Two bushes guide a breaker's tool in its steel block. Design one that serves in either place. Heights count from the bush's lower end.
- Tool: 180 mm ground shank, sliding and struck about 350 times a minute.
- Block: 220 mm bore, entered from below; 200 mm of length for each bush.
- A 28.6 mm pin in a 29 mm hole crosses the bore's edge to hold the bush. Its axis is 115 mm from the tool axis, at height 119.
- Grease arrives through the block on the same side, at height 166.
- In the lower place a wiper, 180 x 192 x 10 mm, must sit near the bottom end.
- Load: up to 140 kN sideways when the driver prises.
- Grit from below; replaced on site.
- 300 a year.

The bush should wear in place of the block and be changed without pressing. I turn it from 42CrMo4 tube, harden it to about 52 HRC and grind it inside and out.

The outside is 219.9 mm, a sliding fit that comes out by hand once the pin is gone. The bore is 180.6 mm, so the tool can't seize when warm. Over 180 x 200 mm, 140 kN is 3.9 MPa on average, though more at the ends when the tool tilts.

The pin lies in a round groove across the outside, 9.5 mm deep, and about 10 mm of wall remains behind it. This holds the bush against both sliding and turning, so the 10 mm grease hole stays in line with its feed. Inside, a groove 12 mm wide and 3 mm deep spreads the grease round the tool.

Every bush has the wiper's groove, 12 mm from its lower end. In the upper place it stays empty, and one spare fits both. The ends have 2 mm chamfers.

The model, in FreeCAD:

```python
"""Wear bush."""

import FreeCAD as App
import Part
from FreeCAD import Vector

PIN_HOLE = 29
FIT = 0.1
TOOL_D = 180
BUSH_D, BUSH_L, BUSH_BORE, BUSH_PIN_X, BUSH_PIN_Z, GREASE_Z, GREASE_W, GREASE_HOLE = 220, 200, 180.6, 115, 119, 166, 12, 10
SEAL_GROOVE = 11
WIPER_W = 6
TOOL_WIPER_Z = 12


def groove(d, z, width):
    return Part.makeCylinder(d / 2, width, Vector(0, 0, z))


grease_hole = Part.makeCylinder(
    GREASE_HOLE / 2,
    (BUSH_D - BUSH_BORE) / 2,
    Vector(BUSH_D / 2, 0, GREASE_Z),
    Vector(-1, 0, 0),
)
pin_hole = Part.makeCylinder(
    PIN_HOLE / 2,
    BUSH_D,
    Vector(BUSH_PIN_X, -BUSH_D / 2, BUSH_PIN_Z),
    Vector(0, 1, 0),
)

bush = Part.makeCylinder((BUSH_D - FIT) / 2, BUSH_L)
bush = bush.cut(Part.makeCylinder(BUSH_BORE / 2, BUSH_L))
bush = bush.makeChamfer(2, [e for e in bush.Edges if isinstance(e.Curve, Part.Circle)])
bush = bush.cut(groove(TOOL_D + 2 * WIPER_W, TOOL_WIPER_Z, SEAL_GROOVE))
bush = bush.cut(groove(BUSH_BORE + 6, GREASE_Z - GREASE_W / 2, GREASE_W))  # spreads the grease
bush = bush.cut(grease_hole)
bush = bush.cut(pin_hole)

result = bush
Part.show(result)
```
